Inside a hand-tightened 100 mm three-jaw chuck, one ring must turn to move all the jaws equally. Please design that ring. Depths run rearward from the floor of the chuck body's cavity.

- **Cavity:** 70.5 mm across, round a fixed 37.96 mm hub. Run-out allows 0.04 mm of play on the hub.
- **Jaws:** three, 15 mm wide, 120 degrees apart. Their teeth are 3 mm thick at 6 mm pitch and reach 3.2 mm deep. Going anticlockwise, seen from the front, each jaw's teeth sit 2 mm further out.
- **Bevel pinions:** three, on radial axes 19 mm deep. Each has 8 full-thickness teeth, module 2.25 at 33.75 mm radius, pressure angle 32 degrees, addendum 1.8 mm, spanning radii of 24 to 35 mm.
- **Cover skirt:** 38.2 to 44.5 mm across, ending 10.6 mm deep. It retains the ring.

A key puts 25 N m on one pinion. Each jaw pushes back with an estimated 3.3 kN, on two teeth at worst. The grip must hold with the key out. Greased; 1,000 a year.

The jaws' 6 mm tooth pitch sets the spiral's lead. At its inner radius of 19 mm it climbs 6 / (2 pi x 19), or 2.9 degrees. Friction of 0.1 holds up to 5.7 degrees, so the grip stays without the key.

The spiral's land is 2.8 mm wide. That leaves a 3.2 mm groove, with 0.2 mm of play for the jaw teeth and room for a 3 mm cutter. With the load shared by two full lands, the root sees 1,650 x 1.9 / (15 x 2.8² / 6) = 160 MPa.

The back carries 2 x 33.75 / 2.25 = 30 bevel teeth. With 8-tooth pinions the gear is nearly flat, so plain flat flanks serve and an angle cutter can mill them. They are thinned by 0.3 mm for backlash. Inside 48 mm diameter the back is recessed, and clears the skirt by 0.1 mm.

The ring is turned and milled from 42CrMo4, then nitrided for wear, since a quench could distort the spiral. The 38 mm bore and the front are ground last.

The part in FreeCAD (millimetres):

```python
"""Scroll. Z runs forward from the chuck's face, so the cavity's floor is at z = -15 and depths count down from there."""

import FreeCAD as App
import Part
from FreeCAD import Vector
from math import atan, cos, degrees, hypot, pi, radians, sin, tan

PLAY = 0.05
CAVITY_FLOOR = -15
CHUCK_HUB_D = 38
PINION_Z = -34
SCROLL_D, SCROLL_BACK, SCROLL_TOE = 70, -25.5, 24
LEAD, LAND_W, SPIRAL_FLOOR, SPIRAL_ARCS = 6, 2.8, -18.5, range(7, 23)  # six arcs a turn
MODULE, SCROLL_TEETH, PINION_TEETH, BACKLASH = 2.25, 30, 8, 0.3
ADDENDUM = 0.8 * MODULE
ROOT_R, TIP_EASE = 0.75, 0.2
PRESSURE_ANGLE, EASE_ANGLE = radians(32), radians(47.5)
CONE_L = MODULE * hypot(SCROLL_TEETH, PINION_TEETH) / 2
PINION_CONE = atan(PINION_TEETH / SCROLL_TEETH)
SCROLL_SLOPE = tan(PINION_CONE + atan((-ADDENDUM - TIP_EASE) / CONE_L))  # of the tips of the teeth
JAW_OPEN = 6.5
FIRST_TOOTH = 3


def polar(r, angle):
    return Vector(r * cos(radians(angle)), r * sin(radians(angle)), 0)


def section(*corners):
    """Half section of a turned piece, as (radius, z)."""
    points = [Vector(x, 0, z) for x, z in corners]
    return Part.Face(Part.makePolygon(points + points[:1]))


def spiral(off, arcs=SPIRAL_ARCS):
    """The spiral land's centre line, moved outward by off: tangent arcs about the corners of a hexagon, as (start, middle, end)."""
    step, path = LEAD / 6, []
    for k in arcs:
        centre, r = polar(step, 60 * k + 120), JAW_OPEN + FIRST_TOOTH + LEAD / 2 + step * (k + 0.5) + off
        path.append([centre + polar(r, 60 * k + turn) for turn in (0, 30, 60)])
    return path


def on_back_cone(gap, cone):
    """Sets a tooth gap, drawn about its pitch point, on a bevel gear whose apex is the origin."""
    tilt = App.Rotation(Vector(0, 1, 0), degrees(cone))
    return [tilt.multVec(Vector(x, y, CONE_L)) for x, y in gap]


def tapered(gap):
    return Part.makeLoft([Part.makePolygon([p * s for p in gap + gap[:1]]) for s in (0.6, 1.1)], True, True)


def scroll_gap():
    """The scroll is nearly a crown wheel, so its flanks are flat."""
    depth = (pi * MODULE / 2 + BACKLASH) / 2 / tan(PRESSURE_ANGLE)
    half = (depth + ADDENDUM) * tan(PRESSURE_ANGLE)
    flank = [(ADDENDUM, half), (ADDENDUM + 2 * TIP_EASE, half + 2 * TIP_EASE * tan(EASE_ANGLE))]
    gap = [(-depth, 0), *[(x, -y) for x, y in flank], *reversed(flank)]
    return on_back_cone(gap, pi / 2 - PINION_CONE)


def scroll_tip(r):
    return PINION_Z + r * SCROLL_SLOPE


bore, r, gap = CHUCK_HUB_D / 2, SCROLL_D / 2, tapered(scroll_gap())
root = max((e for e in gap.Edges if e.Length > CONE_L / 3), key=lambda e: e.CenterOfMass.z)
gap = gap.makeFillet(ROOT_R, [root])
gap.translate(Vector(0, 0, PINION_Z))

top = CAVITY_FLOOR - PLAY
scroll = section((bore, top), (r, top), (r, scroll_tip(r)), (SCROLL_TOE, scroll_tip(SCROLL_TOE)), (SCROLL_TOE, SCROLL_BACK), (bore, SCROLL_BACK))
scroll = scroll.revolve(Vector(0, 0, 0), Vector(0, 0, 1), 360)
scroll = scroll.cut([gap.rotated(Vector(0, 0, 0), Vector(0, 0, 1), 360 / SCROLL_TEETH * i) for i in range(SCROLL_TEETH)])

# the groove is what the spiral land leaves of a disc
inner, outer = spiral(-LAND_W / 2), spiral(LAND_W / 2)
edges = [Part.Arc(*points).toShape() for points in inner]
edges.append(Part.makeLine(inner[-1][-1], outer[-1][-1]))
edges += [Part.Arc(*reversed(points)).toShape() for points in reversed(outer)]
edges.append(Part.makeLine(outer[0][0], inner[0][0]))
land = Part.Face(Part.Wire(edges)).extrude(Vector(0, 0, LEAD))
groove = Part.makeCylinder(r + LEAD, LEAD).cut(land)
groove.translate(Vector(0, 0, SPIRAL_FLOOR))

result = scroll.cut(groove)
Part.show(result)
```
